- Keeps a loose hose, 13.5 mm across, from sliding over the top of a robot's base joint and onto its shoulder.
- It stands on the joint's plastic cap, at one of the cap's screws, and has to be held by that same M3 screw.
- Datum: the floor of the screw's recess. The recess is round, 6.6 mm wide at the floor, open on one side, and about 6 deep. The cap's slightly domed crown peaks 6.9 above that floor.
- The floor is 2 mm thick with a 3.4 mm hole; a threaded metal post stands right below, tapped 6 mm deep.
- It should stand at least 30 mm above the crown.
- Staff will knock it with hands and trays; neither peg nor cap may break.
- Milk splashes, wiping.
- 3,000 a year.

A stiff peg would lever on a 2 mm plastic floor at every knock. TPU bends away and comes back, so the cap is spared. It moulds in one piece over a plain core pin.

The foot is 6.3 mm across and slips into the 6.6 mm recess. At 7 mm a collar begins, 13 mm across, just above the crown's peak, and shields the recess round the foot. From there the stem, about 9 mm thick, rises to 45 mm, which is 38 above the crown. A blend leads from collar to stem.

The stem is hollow from the top down to 10 mm, so an M3 × 16 pan-head screw and its driver go in from above. Under the head are 10 mm of peg and 2 mm of cap, and 4 mm of thread is left for the post. The screw presses the soft foot onto the floor round the hole, which should help to keep milk out; that remains to be tested.

Left open, the top, 6.6 mm across, catches milk in a well 35 mm deep, where no cloth reaches, and what seeps past the screw's head runs down inside the foot to the cap's hole. So each peg gets a bought silicone plug, 7 mm across and 6 long, under a head 8.5 across and 1 thick. It is pushed in once the screw is tight. The bore narrows from 6.6 mm to 6.5 at the plug's tip, so the plug is squeezed by 0.4 to 0.5 mm all the way down. Its head covers the mouth and can be wiped, and a fingernail under the head's edge pulls it out again for service.

The part in CadQuery (millimetres):

```python
"""Hose peg. It stands in a screw recess of the base cap, under that screw, and bends away from a knock."""

import cadquery as cq

CAP_RECESS_D = 6.6
PEG_D = 9
PEG_H = 45
PEG_FOOT = 7
PEG_GRIP = 10


def section(points):
    """Half a section about z, from corners (r, z) or (r, z, radius)."""
    corners = [p[:2] for p in points]
    sketch = cq.Sketch().polygon(corners + corners[:1])
    for r, z, radius in (p for p in points if len(p) == 3):
        sketch = sketch.vertices(cq.selectors.NearestToPointSelector((r, z, 0))).fillet(radius).reset()
    return sketch


def turned(points):
    return cq.Workplane("XZ").placeSketch(section(points)).revolve(360, (0, 0, 0), (0, 1, 0))


foot, r = CAP_RECESS_D / 2 - 0.15, PEG_D / 2

result = turned([(1.6, 0), (foot, 0), (foot + 0.1, PEG_FOOT), (r + 2, PEG_FOOT), (r + 1.9, PEG_FOOT + 2.5, 1.5), (r + 0.2, PEG_FOOT + 6, 4), (r - 0.15, PEG_H, 0.5),
               (3.3, PEG_H), (2.95, PEG_GRIP), (1.7, PEG_GRIP)])  # a bought plug, 7 across, closes the mouth over the screw
```
